- Turns the rollers round at each end of a linear slide's carriage and feeds them grease. Two per slide, 2,000 a year.
- Datum: screw axis at the carriage's end face; positions are (across, up) in mm.
- Rollers 2.5 x 2.4, crossed, leave the raceway at (±17.2, -4) and return at (±11.2, -4). A half spool, radius 2.3 and 5 high, stands upright between them.
- Rail: walls 35 apart, floor at -8.3; its 90 degree vees stand 1.25 off the raceway centre.
- Carriage: top at 8.5, peg holes 2 mm wide and 2.7 deep at (±13, 0.4), M2.5 threads at (±14, 4.8) with 3.8 mm steel sleeves round the screws.
- Screw 8 mm, turning.
- M3 grease nipple at (8.8, 6.3); seal and scraper, 1.8 mm together, lie on the outer face.
- Depth at most 7.

Rollers slide through here, so I want a slippery material, and the curved way would be slow to mill 2,000 times a year. Moulded acetal answers both, and one shape serves either end of the carriage.

The way round is 2.9 mm square, which stops the rollers from turning out of their crossed order. Lips reach into the rail's vees, 0.1 mm off the flanks, and lift the rollers out. They only work in line with the raceway, so two moulded pegs of 2.05 mm press into the carriage's reamed holes and set the position, not the screws.

At 6 mm deep, the cap holds a grease chamber 4 mm deep round the screw, with 1 mm channels from the port to both turnarounds. The port's boss is 5.6 mm across and reaches up to 9.1 mm, so the cap's top is at 9.6, above the carriage. A collar carries the port through seal and scraper. Outer pockets even out the walls, with 1 degree of draft.

The part in CadQuery (millimetres):

```python
"""End cap. Its inner face lies at x = 0."""

import math
import cadquery as cq

ROOT_R = 0.5  # inside corners of hardened and moulded pieces
CONTACT_ANGLE = 45
RACE_Y, RACE_Z = 17.2, -4
PASSAGE, PASSAGE_R = 2.9, 0.5  # square way through turnarounds and return tubes, which keeps the rollers crossed
TURN_R = 3
TURN_Y = RACE_Y - TURN_R
RETURN_Y = RACE_Y - 2 * TURN_R
BLOCK_W = 33.8
BLOCK_BOTTOM = -7.5
PEG_D, PEG_L, PEG_Y, PEG_Z = 2.05, 2, 13, 0.4  # pressed into reamed holes: they set the turnarounds in line with the raceways
CAP_T, SEAL_T, SCRAPER_T = 6, 1, 0.8
CAP_TOP, CAP_CORNER = 9.6, 1
CAP_SCREW_Y, CAP_SCREW_Z = 14, 4.8
SLEEVE_D = 3.8
SLEEVE_GRIP = 0.05
CAP_BORE, CAP_WALL, DRAFT = 10, 2, 1
CHAMBER_W, CHAMBER_H, CHAMBER_Z = 17.6, 12.2, 0.3  # grease chamber
CORING_W, CORING_H, CORING_D, CORING_AT = 4.6, 2.6, 2, (-10.6, 7.4)
PORT_Y, PORT_Z, PORT_BOSS, PORT_COLLAR_D = 8.8, 6.3, 5.6, 4.6  # M3 grease port; its collar passes seal and scraper
DUCT = 1  # width and depth of the grease channels
LIP_W, LIP_FROM = 2.3, 2.1  # scoops the rollers out of the raceway; its tip lies low enough to pass under their round edges
GUIDE_R, GUIDE_L, GUIDE_PLAY = 2.3, 5, 0.05  # return guide, and its play all round in cap and block
CAP_FACE = CAP_T + SEAL_T + SCRAPER_T
SIDES = (-1, 1)

CAP_SCREWS = [(s * CAP_SCREW_Y, CAP_SCREW_Z) for s in SIDES]
PEGS = [(s * PEG_Y, PEG_Z) for s in SIDES]
RACES = [(s * RACE_Y, RACE_Z) for s in SIDES]


def turnaround():
    """The rollers' way round, and all that lies inside it."""
    corner = PASSAGE / math.sqrt(2)  # from the middle of the way to its sharp corner
    k = PASSAGE_R / math.sqrt(2)
    tip = corner - PASSAGE_R * (math.sqrt(2) - 1)  # and to its rounded one
    return (
        cq.Workplane("XZ")
        .moveTo(0, -tip)
        .lineTo(TURN_R, -tip)
        .tangentArcPoint((TURN_R + k, k - corner), relative=False)
        .lineTo(TURN_R + corner - k, -k)
        .threePointArc((TURN_R + tip, 0), (TURN_R + corner - k, k))
        .lineTo(TURN_R + k, corner - k)
        .tangentArcPoint((TURN_R, tip), relative=False)
        .lineTo(0, tip)
        .close()
        .revolve(360, (0, 0, 0), (0, 1, 0))
    )


depth = CAP_T - CAP_WALL

outline = (
    cq.Sketch()
    .push([(0, (CAP_TOP + BLOCK_BOTTOM) / 2)])
    .rect(BLOCK_W, CAP_TOP - BLOCK_BOTTOM)
    .reset()
    .vertices()
    .fillet(CAP_CORNER)
)
cap = cq.Workplane("YZ").placeSketch(outline).extrude(CAP_T, taper=DRAFT)

# pick-up lips
lips = (
    cq.Sketch()
    .push(RACES)
    .rect(LIP_W, LIP_W, CONTACT_ANGLE)
    .reset()
    .vertices()
    .fillet(ROOT_R)
)
cap = cap.union(
    cq.Workplane("YZ", origin=(LIP_FROM, 0, 0)).placeSketch(lips).extrude(CAP_T - LIP_FROM)
)

# grease chamber round the screw
chamber = (
    cq.Sketch()
    .push([(0, CHAMBER_Z)])
    .rect(CHAMBER_W, CHAMBER_H)
    .reset()
    .vertices()
    .fillet(CAP_CORNER)
    .reset()
    .push([(PORT_Y, PORT_Z)])
    .circle(PORT_BOSS / 2, mode="s")
    .reset()
)
cap = cap.cut(cq.Workplane("YZ").placeSketch(chamber).extrude(depth, taper=DRAFT))

# grease channels from the port and to the turnarounds
channels = (
    cq.Sketch()
    .push([(0, RACE_Z)])
    .rect(2 * RETURN_Y, DUCT)
    .reset()
    .push([(PORT_Y / 2, PORT_Z / 2)])
    .rect(math.hypot(PORT_Y, PORT_Z), DUCT, math.degrees(math.atan2(PORT_Z, PORT_Y)))
    .reset()
)
cap = cap.cut(cq.Workplane("YZ").placeSketch(channels).extrude(DUCT))

# coring
coring = (
    cq.Sketch()
    .push(PEGS)
    .rect(CORING_W, CORING_H)
    .reset()
    .vertices()
    .fillet(CAP_CORNER)
    .reset()
    .push([CORING_AT])
    .circle(CORING_D / 2)
    .reset()
)
cap = cap.cut(
    cq.Workplane("YZ", origin=(CAP_T, 0, 0)).placeSketch(coring).extrude(-depth, taper=DRAFT)
)

floors = cap.faces("|X").filter(lambda face: round(face.Center().x, 3) in (depth, CAP_WALL))
cap = floors.edges().fillet(ROOT_R)

# turnarounds, and seats of the return guides
for s in SIDES:
    place = (0, s * TURN_Y, RACE_Z)
    seat = cq.Workplane("XY").cylinder(GUIDE_L + 2 * GUIDE_PLAY, GUIDE_R + GUIDE_PLAY)
    cap = cap.cut(turnaround().translate(place)).cut(seat.translate(place))

collar = (
    cq.Workplane("YZ", origin=(CAP_T, 0, 0))
    .pushPoints([(PORT_Y, PORT_Z)])
    .circle(PORT_COLLAR_D / 2)
    .extrude(SEAL_T + SCRAPER_T)
)
bores = (
    cq.Workplane("YZ")
    .circle(CAP_BORE / 2)
    .pushPoints(CAP_SCREWS)
    .circle((SLEEVE_D - SLEEVE_GRIP) / 2)
    .pushPoints([(PORT_Y, PORT_Z)])
    .circle(3 / 2)
    .extrude(CAP_FACE)
)
pegs = cq.Workplane("YZ").pushPoints(PEGS).circle(PEG_D / 2).extrude(-PEG_L)

result = cap.union(collar).cut(bores).union(pegs)
```
